A reel that crews take off and put on every day is held to a sealed aluminium cover by two hand screws, M8, which reach 10 mm past the cover's outer face. Each needs a lasting thread in the cover, which is 10 mm thick and has a 14 mm hole there; the box must stay tight against a hose when the reel is off. The reel's weight pulls outward with about 200 N on the upper screw, and tightening by hand adds up to some 2 kN and 3 N m. The reel's flat foot must lie on the cover without rocking. Two per machine make 120 a year.

Daily use would wear an M8 thread in aluminium, and a plain nut would leave a hole into the box. This one is turned from stainless 303 with a blind thread, 12 mm deep, and 1.4 mm of metal remains beyond the drill's point.

It goes in from inside the box. A 20 mm head bears on the cover's inner face, so the pull never rests on glue: 2.2 kN over 160 mm² is 14 MPa. The 13.95 mm shank is set in retaining compound, which seals the gap and keeps the nut from turning. For 3 N m the compound sees about 1 MPa of shear.

The shank ends 0.2 mm short of the outer face, so the reel's foot lies on the cover and not on the nut. The steel is passivated.

The model, in CadQuery:

```python
"""Foot nut. A blind steel thread for the reel's hand screws, so that the box stays shut without them; z = 0 is the cover's outer face."""

import math
import cadquery as cq

PITCH = {2: 0.4, 3: 0.5, 4: 0.7, 5: 0.8, 6: 1, 8: 1.25, 12: 1.75}
LEAD_IN = 0.5
RUN = 0.05  # room for the retaining compound, taken off the shank's diameter
DRILL_POINT = 140
COVER_T = 10
FOOT_NUT_D = 14
FOOT_NUT_HEAD = (20, 8)


def point_of(d):
    return d / 2 / math.tan(math.radians(DRILL_POINT / 2))


def tapped(d, depth):
    """A blind thread with its tap drill's run-out."""
    core, end = round(d - PITCH[d], 1), depth + 2.5 * PITCH[d]
    return (
        cq.Workplane("XZ")
        .polyline([
            (0, 0),
            (d / 2, 0),
            (d / 2, -depth),
            (core / 2, -depth),
            (core / 2, -end),
            (0, -end - point_of(core)),
        ])
        .close()
        .revolve(360, (0, 0, 0), (0, 1, 0))
    )


head, thick = FOOT_NUT_HEAD
nut = (
    cq.Workplane("XY", origin=(0, 0, 0.2))
    .circle((FOOT_NUT_D - RUN) / 2)
    .extrude(COVER_T - 0.2)
    .faces("<Z").edges().chamfer(LEAD_IN)
    .faces(">Z").workplane()
    .circle(head / 2)
    .extrude(thick)
    .faces(">Z").edges().chamfer(LEAD_IN)
)
nut = nut.cut(tapped(8, 12).rotate((0, 0, 0), (1, 0, 0), 180).translate((0, 0, 0.2)))

result = nut
```
